Our welded machine frames vary in width, so the conveyor bed inside is made short, and the gap at its rear side is filled at assembly. This part fills it.

The gap is nominally 2 mm, between a flat steel end plate, 50 mm wide and 100 mm high, and the rail's flat face. Two M10 bolts cross it, 35 mm above and below the plate's centre. The bed is heavy and already hangs on these bolts, loosely, when the gap is measured; they should not have to come out. There is free space to one side along the rail.

The joint is clamped hard and stands in damp air. Two per machine, 50 a year.

The bolts stay in, so closed holes are ruled out. The shim has two open slots and slides in from the side.

Its outline is the end plate's, 50 x 100 mm. The slots are 11 mm wide and end round the bolts' axes, which leaves 19.5 mm of web behind them. About 43 of the 50 cm² still bear, so the clamped joint stays flat.

I cut it by laser from 2 mm galvanised sheet. The zinc is already on, so no paint adds to the thickness. If a frame comes out wider or narrower, the same outline can be cut from another gauge.

The part in OpenSCAD (millimetres):

```openscad
// Bed shim. Slides in past the bolts, between an end plate and the rear rail.

$fn = 96;

BED_BOLTS = 70;
SHIM_T = 2;

module field(x0, x1, y0, y1, r) {
    translate([x0 + r, y0 + r])
        offset(r = r)
            square([x1 - x0 - 2 * r, y1 - y0 - 2 * r]);
}

module slot(length, width) {
    hull()
        for (s = [-1, 1])
            translate([s * (length - width) / 2, 0])
                circle(d = width);
}

linear_extrude(height = SHIM_T)
    difference() {
        field(-25, 25, -50, 50, 3);
        for (s = [-1, 1])
            translate([-25, s * BED_BOLTS / 2])
                slot(61, 11);
    }
```
